Hold the front safety scanner of a driverless forklift. It weighs 2.2 kg and has four M6 threads in its flat back, on a 30 mm square. Its centre of mass lies about 55 mm in front of that back.

Take the centre of that square as datum. The only support is a steel channel to the right: its flat side face stands 172.5 mm away, reaching from 85 mm below to 27 mm above the datum, and from 40 mm in front of the scanner's back to 125 mm behind it. To the left a steered wheel turns, so stay within 60 mm of the datum there. The screws come from behind.

The scanner must not shake when the truck crosses floor joints at 2 m/s; keep the support's first natural frequency above 40 Hz. Allow 10 g of shock. 100 a year, indoors.

The scanner hangs out sideways from a single face, so this is a short cantilever, and stiffness rules it. I take a flat S235 plate, 8 mm thick and 60 mm high, laser-cut and welded by its end to the channel.

Fore and aft is the soft direction. There the stiffness is 3 x 206,000 x 2,560 / 172.5³ = 308 N/mm. The plate's end also turns as it bends, and swings the scanner's centre of mass, 59 mm in front of the plate's middle, sideways by half as much as it moves fore and aft. So the moving mass counts as 2.2 kg, plus 0.6 for that swing, 0.3 for the scanner's own inertia and 0.3 for the plate: 3.4 kg, which gives about 48 Hz. At 5 mm thickness it would be about 24, too low. The 10 g shock gives 216 N x 172.5 / 640 mm³ = 58 MPa.

The plate ends 45 mm past the scanner's centre, clear of the wheel. Four 6.6 mm holes pass the M6 screws. It needs no bend, so the scanner's seat is as flat as the sheet.

CAD program (OpenSCAD, mm):

```openscad
// Scanner bracket.
//
// x runs toward the channel, y up, z forward. The brief's datum is at x = 280, y = 170; the scanner's back lies on z = 8.

$fn = 96;

HALF = 562.5;
SKIRT_T = 8;
SIDE_T = 20;
INSIDE = HALF - SIDE_T;
HANGER = [90, 112, 10];
SCANNER_AT = [280, 170];
SCANNER_SCREWS = [for (x = [-15, 15], z = [-15, 15]) [x, z]];
CLEAR_M6 = 6.6;

module holes(d, points) {
    for (p = points)
        translate(p) circle(d = d);
}

module span(xs, ys) {
    translate([min(xs), min(ys)])
        square([abs(xs[1] - xs[0]), abs(ys[1] - ys[0])]);
}

module plate() {
    linear_extrude(SKIRT_T)
        difference() {
            span([SCANNER_AT[0] - 45, INSIDE - HANGER[0]], [SCANNER_AT[1] - 30, SCANNER_AT[1] + 30]);
            holes(CLEAR_M6, [for (s = SCANNER_SCREWS) SCANNER_AT + s]);
        }
}

plate();
```
